Upper right cover of an indoor floor robot. It carries a camera, a signal lamp and an ultrasonic pair, 62 g together.

Datum: its lower front corner; positions are back/up in mm. The flank leans inward 2.3°.
- Neighbouring covers, with 1 mm gaps: a front seam leaning back 13°; a lower rear seam through 289/0, 404/421 (a corner rounded to radius 32) and 551/463; the rear cover's edge at 551.
- Top at 755 up, falling forward at 14° ahead of 303. The lid's edge lies 8 inboard and 2 above; no open gap there.
- M5 posts, 30 long, at 524/712, 524/488 and 40/31, on a frame plate 33 inside the outer face.
- Lamp lens 122 × 25, round ends, at 405/700. Camera 16 across at 259/686, looking 24° below square. Ultrasonic heads 18 across, 23 apart, around 251/29.
- 400 a year; no large steel mould.

A cover of about 550 × 755 mm would need exactly the large mould that is ruled out. I vacuum form it from ABS, trim it, drill it in a jig and paint it. The wall is 3 mm, which fills the space between post ends and outer face.

Its top edge turns inward to 26 mm behind the outer face. It so passes under the lid and closes the gap there. The middle is dished by up to about 20 mm, which still leaves some 9 mm to the frame plate.

The camera sits in a small raised pod tilted 24° downward, with a scoop below it that clears its view. The lamp's slot is 122.6 × 25.6 mm, 0.3 mm wider than the lens all round. Three 6 mm holes take the M5 screws with room for forming tolerance.

The rear edge stands at 550 over its whole height, because the rear cover's edge lies at 551 itself and gives up no half of the 1 mm gap. Trimmed back by half a gap, as at the other seams, the panel would leave only 0.5 mm there.

CAD program (FreeCAD, mm):

```python
"""Side panel right, in the plane of its flank: x forward, y up, z outward.
The origin lies on the lower edge, 203 behind the datum corner. The constants give y backward from there, and z from the floor, 262 below."""

import math
import FreeCAD as App
import Part
from FreeCAD import Vector

WALL = 3                                # formed ABS covers
EDGE_R = 5                              # their outside edges
GAP = 1                                 # seam between two covers
HEIGHT = 1050
BODY_Z, BODY_HALF, TAPER = 262, 292, 2.3            # lower edge of the body, its half width there, lean of the flanks
SEAM_Y, SEAM_LEAN = -203, 13                        # seam between front shell and side panels
SHOULDER_Z, SHOULDER_Y, SLOPE = 1017, 100, 14       # top of the body; it falls ahead of SHOULDER_Y
REAR_Y = 372
CORNER_Y = 348                          # edge of the rear cover; the whole gap lies ahead of it
DISH_RIM = [(312, 924, 0), (-8, 885, 45), (-123, 315, 45), (312, 315, 0)]       # y, z, corner radius
DISH_FLOOR = [(300, 872, 0), (28, 837, 15), (-60, 364, 15), (300, 364, 0)]
DISH_END, DISH_YAW = 310, 3.2                       # the dish runs out here, and deepens to the front
DISH_BLEND = [(0.86, 0.14), (0.99, 0.04), (1.12, 0)]    # its rim is rounded: shares of the way from floor to rim, and of the depth
FLANK_EDGE = [(CORNER_Y, 725, 0), (201, 683, 32), (86, BODY_Z, 0)]              # seam between silver and dark
BEVEL_W, BEVEL_DEPTH = 14, 4
POD_Y, POD_Z, POD_OUT, POD_TILT = 56, 948, 11, 24   # side camera
LAMP_Y, LAMP_Z, LAMP, LENS_PLAY = 202, 962, (122, 25), 0.3
SONAR_D, SONAR_PITCH = 18, 23
FLANK_SONAR = (48, 291)
SIDE_SCREWS = [(321, 974), (321, 750), (-163, 293)]
SIDES = (1, -1)                         # left, right


def sin(a):
    return math.sin(math.radians(a))


def cos(a):
    return math.cos(math.radians(a))


def tan(a):
    return math.tan(math.radians(a))


def pos(x, y, z):
    return App.Placement(Vector(x, y, z), App.Rotation())


def rot(axis, angle):
    return App.Placement(Vector(0, 0, 0), App.Rotation(axis, angle))


def placed(shape, place):
    return shape.transformed(place.toMatrix())


def outline(corners):
    """A closed wire through corners (u, v) or (u, v, radius)."""
    turns = []
    for i, corner in enumerate(corners):
        before, after = corners[i - 1], corners[(i + 1) % len(corners)]
        p = Vector(corner[0], corner[1], 0)
        a = (Vector(before[0], before[1], 0) - p).normalize()
        b = (Vector(after[0], after[1], 0) - p).normalize()
        r = corner[2] if len(corner) > 2 else 0
        half = a.getAngle(b) / 2
        reach = r / math.tan(half)
        middle = p + (a + b).normalize() * (r / math.sin(half) - r)
        turns.append((p + a * reach, middle, p + b * reach, r))
    edges = []
    for i, (start, middle, end, r) in enumerate(turns):
        if r:
            edges.append(Part.Arc(start, middle, end).toShape())
        edges.append(Part.LineSegment(end, turns[(i + 1) % len(turns)][0]).toShape())
    return Part.Wire(edges)


def shifted(points, by):
    """An open line of points, moved to its left."""
    ways = [Vector(b[0] - a[0], b[1] - a[1], 0).normalize() for a, b in zip(points, points[1:])]
    lefts = [Vector(-w.y, w.x, 0) for w in ways]
    moves = [lefts[0], *((a + b) * (1 / (1 + a.dot(b))) for a, b in zip(lefts, lefts[1:])), lefts[-1]]
    return [(p[0] + m.x * by, p[1] + m.y * by) for p, m in zip(points, moves)]


def prism(z, wire, depth):
    """Extrudes the inside of a flat wire upward from a level."""
    return Part.Face(placed(wire, pos(0, 0, z))).extrude(Vector(0, 0, depth))


def slot(length, width):
    x, r = (length - width) / 2, width / 2
    edges = []
    for u in SIDES:
        edges.append(Part.LineSegment(Vector(-u * x, -u * r, 0), Vector(u * x, -u * r, 0)).toShape())
        edges.append(Part.Arc(Vector(u * x, -u * r, 0), Vector(u * (x + r), 0, 0), Vector(u * x, u * r, 0)).toShape())
    return Part.Wire(edges)


def pane(width, height, radius=0):
    return outline([(u * width / 2, v * height / 2, radius) for u, v in ((1, 1), (-1, 1), (-1, -1), (1, -1))])


def holes(shape, places, d, depth, above=1):
    """Holes down the z of each place."""
    for place in places:
        drill = Part.makeCylinder(d / 2, depth + above, Vector(0, 0, -depth))
        shape = shape.cut(placed(drill, place))
    return shape


def flared(*wires):
    """A solid ruled between wires."""
    return Part.makeLoft(list(wires), True, True)


def grown(solid, by):
    return solid.makeOffsetShape(by, 0.0001, inter=True) if by else solid


def seam(z):
    return SEAM_Y + (z - BODY_Z) * tan(SEAM_LEAN)


def dish(y):
    """Depth of the dish's floor under the flank."""
    return max(DISH_END - y, 0) * tan(DISH_YAW)


def up(z):
    """A height, measured up the flank."""
    return (z - BODY_Z) / cos(TAPER)


def on_flank(y, z, out=0):
    return pos(y, up(z), out)


def on_pod():
    return on_flank(POD_Y, POD_Z, POD_OUT) * rot(Vector(1, 0, 0), POD_TILT)


BROW = App.Placement(Vector(0, SHOULDER_Y, SHOULDER_Z), App.Rotation(Vector(1, 0, 0), SLOPE))
# The plane of the left flank: x runs to the rear, y up from the lower edge, z outward.
LEFT_FLANK = App.Placement(Vector(BODY_HALF, 0, BODY_Z),
                           App.Rotation(Vector(0, 1, 0), Vector(-sin(TAPER), 0, cos(TAPER)), Vector(cos(TAPER), 0, sin(TAPER)), "ZXY"))


def pair(place):
    return [place * pos(u * SONAR_PITCH / 2, 0, 0) for u in SIDES]


SIDE_HOLES = [([on_flank(*p) for p in SIDE_SCREWS], 6), (pair(on_flank(*FLANK_SONAR)), SONAR_D), ([on_pod()], 16)]


def up_flank(corners):
    return [(c[0], up(c[1]), *c[2:]) for c in corners]


def dish_ring(out, deep):
    """A section of the dish, part of the way out to its rim and at a part of its depth."""
    corners = [[a + (b - a) * out for a, b in zip(*ends)] for ends in zip(DISH_FLOOR, DISH_RIM)]
    end = corners[0][0] + DISH_END - DISH_FLOOR[0][0]
    return placed(outline(up_flank(corners)), pos(end, 0, 0) * rot(Vector(0, 1, 0), -DISH_YAW * deep) * pos(-end, 0, 0))


def flank_form(t):
    """The whole flank with its dish, in the plane of the flank."""
    form = Part.makeBox(REAR_Y - SEAM_Y + 20, HEIGHT + 20, 40 - t, Vector(SEAM_Y - 20, -20, -40))
    for top in (pos(0, 0, SHOULDER_Z), BROW):
        above = Part.makeBox(4000, 4000, 1000, Vector(-2000, -2000, 0))
        form = form.cut(placed(above, LEFT_FLANK.inverse() * top * pos(0, 0, -t)))
    edges = [e for e in form.Edges if e.CenterOfMass.z > -t - 0.001 and min(v.Y for v in e.Vertexes) > 0]
    form = form.makeFillet(EDGE_R - t, edges)
    floor, *rim = [placed(dish_ring(*shares), pos(0, 0, -t)) for shares in ((0, 1), *DISH_BLEND)]
    form = form.cut(flared(floor, rim[0]))
    return form.cut(Part.makeLoft(rim, True, False, False, 8))


def flank_depth(y, z):
    return dish(y) * min(max((z - DISH_RIM[-1][1]) / (DISH_FLOOR[-1][1] - DISH_RIM[-1][1]), 0), 1)


def side_form(t):
    (y0, z0, _), (y1, z1, r), (y2, z2, _) = FLANK_EDGE
    down = lambda z: (y2 + (y1 - y2) * (z - z2) / (z1 - z2), z)
    along = lambda y: (y, z1 + (z0 - z1) * (y - y1) / (y0 - y1))
    path = [along(REAR_Y + 5), along(DISH_END), along(y1 + 0.6 * r), (y1 + 0.12 * r, z1 - 0.12 * r), down(z1 - 0.6 * r), down(DISH_FLOOR[-1][1]), down(DISH_RIM[-1][1]), down(BODY_Z - 30)]
    fall = BEVEL_DEPTH / BEVEL_W
    ribs = []
    for inner, outer in zip(shifted(path, -BEVEL_W - 4), shifted(path, 8)):
        a = Vector(inner[0], up(inner[1]), 4 * fall - flank_depth(*inner) - t)
        b = Vector(outer[0], up(outer[1]), -(BEVEL_W + 8) * fall - flank_depth(*outer) - t)
        c = b + (b - a) * 0.5 + Vector(0, 0, 22)
        ribs.append(Part.makePolygon([a, b, c, a]))
    form = flank_form(t).cut(flared(*ribs))
    scoop = on_flank(POD_Y, POD_Z - 16, -t)     # clears the camera's view down
    form = form.cut(flared(placed(pane(36 + t / 3, 12 + t / 3, 4), scoop * pos(0, 2, -4)),
                           placed(pane(60 + t / 3, 42 + t / 3, 10), scoop * pos(0, 0, 1))))
    pod = flared(placed(pane(61, 57, 10), on_flank(POD_Y, POD_Z + 2, -8 - WALL)),
                 placed(pane(31, 25, 5), on_pod() * pos(0, 0, -WALL)))
    return form.fuse(grown(pod, WALL - t)).removeSplitter()


def side_line():
    return outline(up_flank([(CORNER_Y - GAP, FLANK_EDGE[0][1] + GAP / 2), (FLANK_EDGE[1][0] - GAP / 2, FLANK_EDGE[1][1] + GAP / 2, FLANK_EDGE[1][2]), (FLANK_EDGE[2][0] - GAP / 2, BODY_Z),
                             (SEAM_Y + GAP / 2, BODY_Z), (seam(HEIGHT) + GAP / 2, HEIGHT), (CORNER_Y - GAP, HEIGHT)]))


def lamp_line(grow=0):
    return placed(slot(LAMP[0] + 2 * grow, LAMP[1] + 2 * grow), on_flank(LAMP_Y, LAMP_Z))


SIDE_DEPTH = 26                         # the top flange, under the lid


def make_side_panel_left():
    panel = side_form(0).cut(side_form(WALL))
    panel = panel.common(prism(-SIDE_DEPTH, side_line(), 2 * SIDE_DEPTH))
    panel = panel.cut(prism(-10, lamp_line(LENS_PLAY), 20))
    for places, d in SIDE_HOLES:
        panel = holes(panel, places, d, WALL + 2, 2)
    return panel.removeSplitter()


result = make_side_panel_left().mirror(Vector(0, 0, 0), Vector(1, 0, 0))
Part.show(result)
```
